This plate joins a robot's lifting column to its guide blocks and to the ball nut's bracket. Datum: the middle of the four blocks, x across, z up.

In front:
- Blocks centred at x ±120, z ±95, each 60 wide with four M8 threads, 12 deep, on a 40 square. The right pair must be located sideways at their inner edge, x 90.
- Nut bracket: M8 screws at x ±62, z +47 and +73; 6 mm dowels at x ±62, z +60.

Behind: a 160 square steel tube, centred on x 0, from z −136 upward. It stays on for good.

Below: two rubber buffers at x ±62 stop the plate's lower edge at z −136.

Cable ducts at x ±183 limit the width. The arm loads the plate with 3,200 N m of bending and 2,900 N m of twist about the vertical. The blocks need one flat plane. Yearly need: 150.

Twist puts 2,900 / 0.24 / 2 = 6 kN on a block, and bending 3,200 / 0.19 / 2 = 8.4 kN. The blocks also run stiffly if their seats aren't in one plane. I laser-cut the plate from S235, weld it to the column and only then grind the front, which finishes it at 14.5 mm.

It is 300 × 286. The blocks' screws go in from behind, and at x ±100 their heads clear the column's side by 13.5 mm. An M8 × 25 leaves 10.5 mm in the blocks' 12 mm threads.

Four 4 mm pins at x 88 stop the right blocks at x 90. The left pair has none and settles to its own rail. The pin and dowel holes are reamed after welding.

The lower edge is straight at z −136 for the buffers. A 110 × 130 window lies under the bracket.

The model, in CadQuery:

```python
"""Carriage plate."""

import cadquery as cq

COLUMN_Z = 249
CARRIAGE, CARRIAGE_T = (300, 286), 14.5
RAIL_X = 120
BLOCK_Z, BLOCK_PITCH = (290, 480), 40
BLOCK_PINS = [(RAIL_X - 32, z + side * 25) for z in BLOCK_Z for side in (-1, 1)]
NUT_Z = 420
BRACKET_SCREWS, BRACKET_DOWELS = ([(x, z) for x in (-62, 62) for z in heights] for heights in ((12, 38), (25,)))
CLEAR = {3: 3.4, 4: 4.5, 5: 5.5, 6: 6.6, 8: 9, 10: 11, 12: 13.5, 16: 17.5}


def corners(w, at=(0, 0)):
    return [(at[0] + a * w / 2, at[1] + b * w / 2) for a in (-1, 1) for b in (-1, 1)]


def oblong(w, h, radius, at=(0, 0)):
    return (
        cq.Workplane("XY", origin=(at[0], at[1], -CARRIAGE_T))
        .box(w, h, CARRIAGE_T, centered=(True, True, False))
        .edges("|Z")
        .fillet(radius)
    )


BLOCK_SCREWS = [p for side in (-1, 1) for z in BLOCK_Z for p in corners(BLOCK_PITCH, at=(side * RAIL_X, z))]


def make_carriage_plate():
    """Drawn flat: y is the brief's z plus 385, and the blocks seat on the front, z = 0."""
    return (
        oblong(*CARRIAGE, 8, (0, COLUMN_Z + CARRIAGE[1] / 2))
        .cut(oblong(110, 130, 20, (0, COLUMN_Z + 100)))
        .faces(">Z")
        .workplane(origin=(0, 0, 0))
        .pushPoints(BLOCK_SCREWS)
        .hole(CLEAR[8])
        .pushPoints([(x, NUT_Z + z) for x, z in BRACKET_SCREWS])
        .hole(8)
        .pushPoints([(x, NUT_Z + z) for x, z in BRACKET_DOWELS])
        .hole(6)
        .pushPoints(BLOCK_PINS)
        .hole(4)
    )


result = make_carriage_plate()
```
